When a cage door shuts, its spring bolt has to ride over a fixed keeper on the door post and snap in behind it. The keeper is fixed by two M3 screws, 29 mm above and below its middle, on the post's middle line. The 12 mm square bolt comes from the door side at mid-height, lies between 1 and 13 mm in front of the mounting plane, and ends 0.5 mm short of the post's middle line. At least 3 mm of it must be held. The latch housing's edge is 7 mm from that line and can be set 1.5 mm nearer. The shutting push reaches 30 N on the keeper's front. Settings are made at the latch. It must be free of zinc, as a parrot may chew it; 15,000 a year.

A bridge over the bolt does it: a 2 mm strip of DC01 steel, pierced, blanked and folded to a hat shape, then chromed.

The strip is 11 mm wide. Its edge is 5.5 mm from the post's middle line, which the latch housing can just reach at the end of its setting, and 5 mm of the bolt lies behind it. Inside, the bridge stands 14 mm off the mounting plane, so the bolt has 1 mm of play. It is 38 mm high inside, well clear of the 12 mm bolt.

Taken as a simple beam of 40 mm, the bridge sees 30 x 40 / 4 = 300 Nmm on 7.3 mm³, about 41 MPa. The feet have plain 3.6 mm holes, since the latch does the setting, and the ends' corners are rounded to 2 mm.

The part in CadQuery (millimetres):

```python
"""Latch strike; x runs up the door post, and z stands out from the mounting plane."""

import cadquery as cq

SHEET_CORNER = 2
LATCH_H = 70
LATCH_T = 1
LATCH_SCREW = 29
LATCH_HOLE = 3.6
STRIKE_W, STRIKE_T, STRIKE_SPAN, STRIKE_PLAY = 11, 2, 38, 1
BOLT = 12

deep = LATCH_T + BOLT + STRIKE_PLAY
ends, side = LATCH_H / 2, (STRIKE_SPAN + STRIKE_T) / 2
low, high = STRIKE_T / 2, deep + STRIKE_T / 2
radius = STRIKE_T / 2 + 1

# A centre line in the x-z plane, with one radius at all its corners.
STRIKE_LINE = (
    cq.Workplane("XZ")
    .moveTo(-ends, low)
    .lineTo(-side - radius, low)
    .tangentArcPoint((radius, radius))
    .lineTo(-side, high - radius)
    .tangentArcPoint((radius, radius))
    .lineTo(side - radius, high)
    .tangentArcPoint((radius, -radius))
    .lineTo(side, low + radius)
    .tangentArcPoint((radius, -radius))
    .lineTo(ends, low)
)

# A strip folded along a centre line, with the corners of its ends rounded.
hat = (
    cq.Workplane("YZ", origin=(-ends, 0, low))
    .rect(STRIKE_W, STRIKE_T)
    .sweep(STRIKE_LINE)
    .faces("<X or >X")
    .edges("|Z")
    .fillet(SHEET_CORNER)
)

strike = hat.cut(
    cq.Workplane("XY")
    .rarray(2 * LATCH_SCREW, 1, 2, 1)
    .circle(LATCH_HOLE / 2)
    .extrude(2 * STRIKE_T, both=True)
)

result = strike
```
